Hoses and pipes leave the saw's base through three round holes in its deck. The deck is also the coolant tray, so each hole needs a collar that keeps coolant from running down into the base.

Heights are from the deck's top face. The deck is 12 mm steel plate with 60.4 mm holes. The tray measures 1222 x 582 mm inside, its rim is 50 mm high, and the coolant system holds 25 litres. The saw's bed, the collars and the pump's hatch take up about 2.5 litres of the tray's lowest 38 mm. The coolant pump draws from 36 mm above the floor of its tank, which measures 307 x 582 mm inside. The vise cylinder passes 78 mm above the deck, partly over one of the holes.

A split rubber grommet closes each collar from above. It plugs a 54 mm bore to a depth of 10 mm and rests on the end with a 62 mm flange. The largest load to pass through is a pair of steel pipes 25 mm apart, with 19 mm hexagons on their ends. Chips and coolant are always present. Quantity: 900 a year, three per saw.

A piece of 60 x 3 mm S235 tube, sawn square to 50 mm and deburred inside and out, needs no other work before it is welded into the deck and painted with the base.

The lower 12 mm fill the deck's thickness, with 0.2 mm of play all round, and 38 mm stand above it. If the drain clogged, the pump would leave about 6 litres in its tank (36 mm over 307 x 582 mm). The other 19 would stand about 30 mm deep in the tray (with the 2.5 litres displaced, 21.5 litres over 1222 x 582 mm), 8 mm below the top. All 25 litres, poured into a tray with a clogged drain, would reach the top, and only the grommets would then keep them out. The top is also 40 mm under the vise cylinder, which leaves room for the grommet's flange.

The 3 mm wall gives the 54 mm bore that the grommet plugs. The two pipes with their hexagons need 25 + 22 = 47 mm across corners, so they pass through with the collar already welded in. The square end gives the grommet's flange a flat seat.

CAD program (CadQuery, mm):

```python
"""Standpipe. z = 0 is its lower end, flush with the deck's underside and 12 below the deck's top face."""

import cadquery as cq

STANDPIPE_D, STANDPIPE_WALL, STANDPIPE_H = 60, 3, 50

outside = STANDPIPE_D
bore = STANDPIPE_D - 2 * STANDPIPE_WALL
height = STANDPIPE_H

result = cq.Workplane("XY").circle(outside / 2).circle(bore / 2).extrude(height)
```
